This partition stands between two battery cartridges in a steel case, holds up the middle of the floor and forms one side of a lead duct. From the case's middle, underside and front plane: the floor's top is at height 1.2, the lid at 84.6, and a bulkhead at depth 345.4. The cartridges' faces are at x = ±6, up to height 67.2.

In front it hangs from a channel: top flange 83.4 to 84.6 high and 14 deep, lower flange 69 to 70.2 high and 7 deep. M3 screws come down at x = 1, depths 8.5, 68, 198 and 328. A plate closes the duct at x = 4.5, fixed at depths 68, 198 and 328, heights 22.5 and 60.5. Its five tongues, 3 x 0.9, arrive at depth 40, heights 12.8, 22.5, 41.5, 60.5 and 70.2. Sockets and plugs stand ahead of them, up to height 70. At the duct's rear end two lead grommets, 28 high and 11 wide, stand 1 proud of the bulkhead at heights 26.5 and 56.5.

The front hang is 54 N. On edge, a 108 N cartridge lies against it and may lift 2 mm at most. 4,000 a year.

A C-shaped section does all three jobs: an upright web near x = -5, a foot on the floor and a flange under the lid, each 10.9 wide. The opening of the C is the duct, and the foot gives a flat lap for spot welding. It is 1.21 mm steel DC01, punched, bent and coated with the case.

At the front only a beak runs on above the plugs. Its flange steps down by one sheet thickness to lie under the channel's flange, and its web starts at 70.5, just clear of the channel's lower one. Extruded M3 collars take the four screws.

Six 4.2 mm holes take pressed posts for the closing plate, and five slots of 3.4 x 1.3 take its tongues, so both sides carry each other. A rib 286 long stands 3.5 proud above the cartridge; it starts at height 68.2, so a tray that lies against the web lifts about 1 mm before it touches. From its place at x = -6 it lifts about 1.5 mm, as the rib's flank slopes at 45°; both are within the 2 mm.

CAD program (OpenSCAD, mm):

```openscad
// Divider.

$fn = 96;
eps = 0.01;

HEIGHT = 85.5;
T = 1.21;  // 18 and 20 gauge, bent at a radius of one thickness
THIN = 0.91;
FRONT = 32;  // where the steel begins
WALL_H = HEIGHT - THIN;
LIP = 14;
COLLAR_H = 1.1;  // as high as the hole's metal gives
TOP_Y = FRONT + 8.5;
MIDDLE_X = 1;
DIVIDER_SCREWS = [100, 230, 360];
BLOCK_L = 151;
PAD_T = 3;
TRAY_Y = 69.5;
TRAY_L = 2 * BLOCK_L + PAD_T + 2 * THIN;
EAR_GAP = 0.2;
BULKHEAD_Y = TRAY_Y + TRAY_L + EAR_GAP + THIN;
RIB_W = 4.2;
RAIL_Z = 69;  // the rail over the bays, and the ribs that keep a cartridge down
KEEPER_Z = 73.8;
KEEPER_H = 3.5;
DUCT_POST = 10;
DUCT_POSTS = [for (y = DIVIDER_SCREWS, z = [22.5, 60.5]) [y, z]];
DIVIDER_W = DUCT_POST + THIN;
NOSE_Y = 71.5;
NOSE_Z = 41.5;
FINGER = 3;
FINGER_Z = [for (d = [-28.7, -19, 0, 19, 28.7]) NOSE_Z + d];
KEEPER = [RIB_W, 286];

x = (T - DIVIDER_W) / 2;
edge = DIVIDER_W / 2;
top = WALL_H - T / 2;
web = [-edge, T - edge];
beak = [FRONT + 3, FRONT + LIP];

// A box between the given faces.
module block(x, y, z) {
    translate([x[0], y[0], z[0]])
        cube([x[1] - x[0], y[1] - y[0], z[1] - z[0]]);
}

// Sheet folded from the web, which ends at height end, into a flange with its middle at height z.
module strip(end, z, y) {
    s = sign(end - z);
    centre = [web[0] + 2 * T, z + s * 1.5 * T];
    step = 360 / $fn;
    translate([0, y[1], 0])
        rotate([90, 0, 0])
            linear_extrude(y[1] - y[0])
                polygon(concat(
                    [[edge, z - s * T / 2]],
                    [for (a = [0:step:90]) centre - 2 * T * [sin(a), s * cos(a)]],
                    [[web[0], end], [web[1], end]],
                    [for (a = [0:step:90]) centre - T * [cos(a), s * sin(a)]],
                    [[edge, z + s * T / 2]]
                ));
}

module hole(d, depth = T) {
    cylinder(d = d, h = 2 * (depth + eps), center = true);
}

// Collar of an extruded and tapped hole, on the face that it rises from.
module collar(d) {
    translate([0, 0, -eps])
        cylinder(d = d + T, h = COLLAR_H + eps);
}

// Rib embossed in sheet, with a top of this size and flanks of 45 degrees.
module rib(size, h) {
    hull()
        for (i = [-1, 1], j = [-1, 1])
            translate([i * (size[0] / 2 - 1), j * (size[1] / 2 - 1), 0]) {
                cylinder(r1 = 1 + h, r2 = 1, h = h);
                translate([0, 0, -eps])
                    cylinder(r = 1 + h, h = eps);
            }
}

module at_keeper() {
    translate([-edge, (NOSE_Y + BULKHEAD_Y) / 2, KEEPER_Z])
        rotate([0, -90, 0])
            children();
}

module at_screws() {
    for (y = DIVIDER_SCREWS)
        translate([MIDDLE_X, y, WALL_H - T])
            rotate([180, 0, 0])
                children();
    translate([MIDDLE_X, TOP_Y, WALL_H - 2 * T])
        rotate([180, 0, 0])
            children();
}

difference() {
    union() {
        strip(top - 4, 1.5 * T, [NOSE_Y - 2.5, BULKHEAD_Y]);
        block(web, [beak[0], NOSE_Y], [RAIL_Z + T + 0.3, top - 4]);
        strip(top - 5, top, [beak[1] + 3, BULKHEAD_Y]);
        strip(top - 5, top - T, beak);
        at_keeper() rib(KEEPER, KEEPER_H);
        at_screws() collar(3);
    }

    // clears the grommets
    block([web[0] - eps, web[1] + eps], [BULKHEAD_Y - 2, BULKHEAD_Y + eps], [NOSE_Z - 30, NOSE_Z + 30]);

    for (z = FINGER_Z)
        translate([x, NOSE_Y + THIN / 2, z])
            cube([2 * T, THIN + 0.4, FINGER + 0.4], center = true);

    for (p = DUCT_POSTS)
        translate([-edge, p[0], p[1]])
            rotate([0, 90, 0])
                hole(4.2);

    at_keeper()
        translate([0, 0, -T])
            rib(KEEPER, KEEPER_H);

    at_screws() hole(3);
}
```
